Design the guard that surrounds one propeller of a 100 g indoor quadcopter and holds its motor. Heights are from the guard's mounting face, angles from the line toward the aircraft's middle.

- It stands on a 1 mm plate with 1.7 mm holes on a 19 mm radius at -62, 0 and 62 degrees. Thread-forming screws, 1.4 × 4 mm, come from below.
- From the two outer holes, keyways 1.1 mm wide run outward to round ends centred on a 20.8 mm radius. Elsewhere the plate is open inside radius 20.3 mm.
- Motor: four M2 screws on a 9 mm circle, with a shaft end 3 mm across below its base.
- Propeller: 40 mm, blades 11 to 13 mm above the motor's base, tip gap up to 0.8 mm.
- The nearest neighbouring guard's axis is 49.6 mm away. Beside each front guard stands an upright camera sleeve, 5 mm across, with its axis 25 mm from the propeller's.
- Loads: 0.7 N of thrust; crashes of 10 N up on the motor mount or sideways on the rim, down to -10 °C.
- 20,000 a year, all identical.

Crashes at -10 °C call for a plastic that bends, so I choose polypropylene in an impact copolymer grade. At 20,000 a year a two-plate mould pays, opening along the propeller's axis.

The bore is 41 mm at its throat and widens upward by 1 degree. The wall is 0.8 mm thick and flares to 44.3 mm across the lip, which leaves about 0.3 mm to the camera sleeve. The motor seat hangs with its upper face 6.4 mm below the mounting face. The blades then run at 4.6 to 6.6 mm, above the 3 mm screw ears, with a gap of 0.56 to 0.6 mm.

Five arched spokes join seat and ring, and also feed the ring with plastic. The seat is 1.6 mm thick, with a star-shaped opening for the shaft end. The ears' flanks sweep into the wall at 4 mm radius to spread a knock. Two 0.9 mm pegs with tapered tips set the angle in the keyways.

I estimate first yielding beside an outer ear at 10 to 12 N on the seat, so that case needs a test.

CAD program (build123d, mm):

```python
"""Duct."""

from functools import cache
from math import acos, cos, degrees, radians, sin, tan
from build123d import *

BORE_R, WALL, DRAFT = 20.5, 0.8, 1  # at the throat, 0.5 over the radius of a 40 mm propeller
THROAT_Z, EXIT_LAND, RING_BLEND = 0.9, 0.65, 0.8
FLARE_Z, FLARE_R, FLARE_ANGLE = 6.6, 3.3, 42
SEAT_R, SEAT_DROP, SEAT_T = 6.8, 8.0, 1.6
SEAT_TOP = SEAT_T - SEAT_DROP
MOTOR_PCD, MOTOR_HOLE = 9, 2.2  # 1103 motor base: 4 x M2 on a 9 mm circle
STAR = [(0, -3.8, 0.4), (1.2, -1.2, 2.5), (4.8, 0, 0.4), (1.2, 1.2, 2.5), (0, 3.8, 0.4)]  # clears the motor's shaft end and clip
SPOKES, SPOKE_W, SPOKE_ROOT_R, SPOKE_END_R, SPOKE_EDGE_R, SPOKE_FOOT_R = 5, 1.5, 1.0, 1.5, 0.4, 0.6
DISH_R, WINDOW_TOP = 22, 3
SPOKE_TOP = [(7.1, SEAT_TOP), (13, -0.5), (DISH_R, 2.7)]  # arches, as (radius, z)
SPOKE_UNDER = [(7.6, -SEAT_DROP), (14, -2.1), (BORE_R - 0.3, THROAT_Z)]
NOTCH_TOP, NOTCH_W, NOTCH_R, EAR_NOTCH_H = 2.0, 4.8, 1.5, 0.5
EAR_CIRCLE_R, EAR_SPREAD, EAR_R, EAR_H, EAR_BLEND, EAR_EDGE_R, EAR_DRAFT = 19, 62, 1.6, 3, 4, 0.6, 5
EAR_ANGLES = (-EAR_SPREAD, 0, EAR_SPREAD)
EAR_PILOT, EAR_LEAD = 1.1, 0.3  # for a 1.4 thread-forming screw
PEG_CIRCLE_R, PEG_D, PEG_H, PEG_LEAD, PEG_TAPER = 20.8, 0.9, 0.8, 0.3, 30  # a peg behind each outer ear locates and clocks the duct
PEG_ANGLES = (-EAR_SPREAD, EAR_SPREAD)


def polar(centre, radius, angle):
    return (centre[0] + radius * cos(radians(angle)), centre[1] + radius * sin(radians(angle)))


FLARE_CENTRE = (BORE_R + (FLARE_Z - THROAT_Z) * tan(radians(DRAFT)) + FLARE_R, FLARE_Z)
LIP = polar(FLARE_CENTRE, FLARE_R - WALL / 2, 180 - FLARE_ANGLE)


def rounded(corners):
    """A polygon through (x, y, radius) corners."""
    with BuildSketch() as sketch:
        with BuildLine():
            FilletPolyline([c[:2] for c in corners], radius=[c[2] for c in corners], close=True)
        make_face()
    face = sketch.face()
    return face if face.normal_at().Z > 0 else -face


def both_sides(half):
    """The corners of the half with x >= 0, and their mirror images."""
    return [c for c in half if c[0] or c[2]] + [(-x, y, r) for x, y, r in reversed(half) if x]


def corners_of(sketch):
    """The vertices at which the outline of a sketch in work has a kink."""
    ends = [(edge @ k, edge % k) for edge in sketch.edges() for k in (0, 1)]

    def kinked(vertex):
        ways = [way for at, way in ends if (at - Vector(vertex)).length < 1e-5]
        return ways[0].cross(ways[1]).length > 0.02
    return sketch.vertices().filter_by(kinked)


def ring_section():
    """The ring's wall: narrowest at the throat, then drafted, with a flared lip."""
    inner = lambda angle: polar(FLARE_CENTRE, FLARE_R, 180 - angle)
    outer = lambda angle: polar(FLARE_CENTRE, FLARE_R - WALL, 180 - angle)
    foot = BORE_R + WALL - THROAT_Z * tan(radians(DRAFT))
    with BuildSketch(Plane.XZ) as section:
        with BuildLine():
            Polyline(inner(DRAFT), (BORE_R, THROAT_Z), (foot - EXIT_LAND, 0), (foot, 0), outer(DRAFT))
            ThreePointArc(outer(DRAFT), outer(FLARE_ANGLE / 2), outer(FLARE_ANGLE))
            ThreePointArc(outer(FLARE_ANGLE), polar(LIP, WALL / 2, 90 - FLARE_ANGLE), inner(FLARE_ANGLE))
            ThreePointArc(inner(FLARE_ANGLE), inner(FLARE_ANGLE / 2), inner(DRAFT))
        make_face()
    return section.sketch


def duct_windows():
    """The five openings between the spokes, drawn upside down: they narrow toward the seat."""
    lean = (WINDOW_TOP + SEAT_DROP) * tan(radians(DRAFT))
    with BuildPart() as windows:
        with BuildSketch(Plane.XY.offset(-WINDOW_TOP)) as plan:
            Circle(BORE_R + WALL / 3)
            Circle(SEAT_R - lean, mode=Mode.SUBTRACT)
            with PolarLocations(0, SPOKES, 180):
                Rectangle(DISH_R, SPOKE_W - 2 * lean, align=(Align.MIN, Align.CENTER), mode=Mode.SUBTRACT)
            fillet(corners_of(plan).filter_by(lambda v: Vector(v).length > BORE_R), SPOKE_END_R)
            fillet(corners_of(plan), SPOKE_ROOT_R)
        extrude(amount=WINDOW_TOP + SEAT_DROP + 1, taper=DRAFT)
    return windows.part


def duct_ear():
    """A screw boss whose flanks sweep into the ring, which lies toward +x, and spread a knock along its wall."""
    wall = BORE_R - EAR_CIRCLE_R
    flank = degrees(acos((wall - EAR_BLEND) / (EAR_R + EAR_BLEND)))
    foot, back = polar((0, 0), EAR_R + EAR_BLEND, flank)[1], 2 * wall
    left, right = polar((0, 0), EAR_R, flank), polar((0, 0), EAR_R, -flank)
    with BuildPart() as ear:
        with BuildSketch(Plane.XY.offset(THROAT_Z)) as plan:
            with BuildLine():
                RadiusArc((wall, foot), left, EAR_BLEND)
                ThreePointArc(left, (-EAR_R, 0), right)
                RadiusArc(right, (wall, -foot), EAR_BLEND)
                Polyline((wall, -foot), (back, -foot), (back, foot), (wall, foot))
            make_face()
        extrude(plan.sketch, amount=EAR_H - THROAT_Z, dir=(0, 0, 1), taper=EAR_DRAFT)
        fillet(ear.edges().group_by(Axis.Z)[-1].filter_by(GeomType.CIRCLE), EAR_EDGE_R)
        extrude(plan.sketch, amount=THROAT_Z, dir=(0, 0, -1))
    return ear.part


def duct_notch(height):
    """A shallow arch through the ring's lower edge, toward +x."""
    with BuildPart() as notch:
        with BuildSketch(Plane.YZ):
            add(rounded(both_sides([(NOTCH_W / 2, 0, 0), (NOTCH_TOP / 2, height, NOTCH_R)])))
        extrude(amount=4 * WALL)
    return notch.part


@cache
def make_duct():
    """Guard ring, five arched spokes, motor seat and three screw ears in one moulding."""
    with BuildPart() as duct:
        # A dish, from which seat and spokes are cut
        with BuildSketch(Plane.XZ) as dish:
            with BuildLine():
                Polyline(SPOKE_TOP[0], (0, SEAT_TOP), (0, -SEAT_DROP), SPOKE_UNDER[0])
                ThreePointArc(*SPOKE_UNDER)
                Polyline(SPOKE_UNDER[-1], (DISH_R, THROAT_Z), SPOKE_TOP[-1])
                ThreePointArc(*SPOKE_TOP)
            make_face()
            fillet(dish.vertices().sort_by_distance(SPOKE_TOP[0])[0], SPOKE_FOOT_R)
        revolve(axis=Axis.Z)
        add(duct_windows(), rotation=(180, 0, 0), mode=Mode.SUBTRACT)
        tops = [e for f in duct.faces() if f.normal_at().Z > 0.3 for e in f.edges()]
        fillet([e for e in tops if tops.count(e) == 1 and Vector((e @ 0.5).X, (e @ 0.5).Y).length < DISH_R - 0.5], SPOKE_EDGE_R)

        # Ears; they and the spokes end inside the ring's wall
        ears = PolarLocations(EAR_CIRCLE_R, len(EAR_ANGLES), -EAR_SPREAD, 2 * EAR_SPREAD, endpoint=True).locations
        with Locations(*ears):
            add(duct_ear())
        Cylinder(BORE_R + WALL / 2, 4 * SEAT_DROP, mode=Mode.INTERSECT)

        # The ring, blended into spokes and ears, and notched under the spokes and the middle ear
        revolve(ring_section(), Axis.Z)
        bore = duct.faces().filter_by(GeomType.CONE).sort_by(SortBy.AREA)[-2]
        fillet(bore.edges().filter_by(GeomType.LINE, reverse=True).filter_by(lambda e: THROAT_Z + 0.1 < e.center().Z < FLARE_Z - 1), RING_BLEND)
        with PolarLocations(BORE_R - 0.2, SPOKES, 180):
            add(duct_notch(THROAT_Z), mode=Mode.SUBTRACT)
        with Locations((EAR_CIRCLE_R + EAR_R - EAR_LEAD, 0)):
            add(duct_notch(EAR_NOTCH_H), mode=Mode.SUBTRACT)

        # Pegs, with tapered tips
        with BuildSketch():
            with Locations(*[polar((0, 0), PEG_CIRCLE_R, a) for a in PEG_ANGLES]):
                Circle(PEG_D / 2)
        extrude(amount=PEG_LEAD - PEG_H)
        extrude(duct.faces(Select.LAST).group_by(Axis.Z)[0], PEG_LEAD, taper=PEG_TAPER)

        # Pilot holes, led in from below
        with Locations(*[place * Rot(180, 0, 0) for place in ears]):
            CounterSinkHole(EAR_PILOT / 2, EAR_PILOT / 2 + EAR_LEAD, EAR_H, 90)

        # Motor seat: four screw holes round a four-pointed opening
        with BuildSketch(Plane.XY.offset(-SEAT_DROP)):
            add(rounded(both_sides(STAR)))
            with PolarLocations(MOTOR_PCD / 2, 4, 45):
                Circle(MOTOR_HOLE / 2)
        extrude(amount=SEAT_T, mode=Mode.SUBTRACT)
    return duct.part


result = make_duct()
```
